800,000 of these a year: the upright shaft that joins a crown gear to a toy drone's propeller. Heights are z from the arm's top face, in mm.

It runs in two oiled bushes of 1.5 bore, at z -9.45 to -7.65 and z -1.65 to 0.15. The gear's plastic bore, 1.53 ±0.04, lies between them from z -7.47 to -2.17, with a recess 2.4 across above it. It is pressed on from below and must always end at the same height, because that sets the depth of its teeth. Thrust and tooth force push gear and shaft upward, and the upper bush has to take this.

The propeller's hub goes on last, from above, once the shaft is in its bushes. Its plastic bore is 1.35 ±0.04, from z 0.45 up to a step at 3.4. Neither may slip or creep off.

Torque is 3.8 mN m in flight and 10 at peak, at up to 6,900 rpm. It may get damp.

A collar does two jobs here: the gear is pressed up to it, and it carries the thrust to the upper bush. It is 2.3 mm across and 0.5 mm thick, and its top lies 0.02 mm under the bush. Turning it from bar would cut away most of the metal; cold heading upsets it from thin wire in one blow. Stainless 304 resists the damp.

The journals are 1.46 mm, for 0.04 mm of play. Two rolled knurls carry the torque. The gear's measures 1.63 mm over its crests and the hub's 1.45 mm, each 0.1 mm over its bore, so at least 0.06 mm is left at the loose limit. The hub's knurl is the thinner because it must pass the 1.5 mm bush.

A groove of 1.15 mm lets the hub's plastic close in, against creep. Even if the groove carried all the peak torque, the stress would be 16 x 10/(π x 1.15³) = 33 MPa, which is low for this steel.

The model, in build123d:

```python
"""Rotor shaft."""

from build123d import *

GAP = 0.1
PLAY_UP = 0.02
UPPER_BUSH_Z = -1.65
SHAFT_D, SHAFT_Z, SHAFT_COLLAR_D, SHAFT_COLLAR_T = 1.46, -9.2, 2.3, 0.5
SHAFT_COLLAR_Z = UPPER_BUSH_Z - PLAY_UP - SHAFT_COLLAR_T  # the gear is pressed up to it
SHAFT_GEAR_D, SHAFT_HUB_D, KNURL_RISE = 1.63, 1.45, 0.09  # over the knurls, whose crests bite into the bores; the hub's passes the upper bush with 0.05 to spare
GEAR_KNURL, HUB_KNURL = (-6.8, SHAFT_COLLAR_Z), (0.4, 3.4)
GROOVE_D, GROOVE = 1.15, (2, 2.4)  # the hub's acetal closes into it, and can't creep off


def shaft_profile(blank=False):
    """The blank has no groove yet, and its two seats are thinner by what the knurls raise."""
    journal, collar, lead, tip = SHAFT_D / 2, SHAFT_COLLAR_D / 2, 0.3, 0.15
    gear, hub = [(d - KNURL_RISE * blank) / 2 for d in (SHAFT_GEAR_D, SHAFT_HUB_D)]
    groove = [] if blank else [(hub, GROOVE[0]), (GROOVE_D / 2, GROOVE[0]), (GROOVE_D / 2, GROOVE[1]), (hub, GROOVE[1])]
    return [(0, SHAFT_Z), (journal - tip, SHAFT_Z), (journal, SHAFT_Z + lead), (journal, GEAR_KNURL[0] - lead), (gear, GEAR_KNURL[0]), (gear, SHAFT_COLLAR_Z),
            (collar, SHAFT_COLLAR_Z), (collar, SHAFT_COLLAR_Z + SHAFT_COLLAR_T), (journal, SHAFT_COLLAR_Z + SHAFT_COLLAR_T), (journal, HUB_KNURL[0] - 2 * GAP),
            (hub, HUB_KNURL[0]), *groove, (hub, HUB_KNURL[1] - lead), (hub - GAP, HUB_KNURL[1]), (0, HUB_KNURL[1])]


with BuildPart() as shaft:
    with BuildSketch(Plane.XZ):
        Polygon(*shaft_profile(), align=None)
    revolve(axis=Axis.Z)

result = shaft.part
```
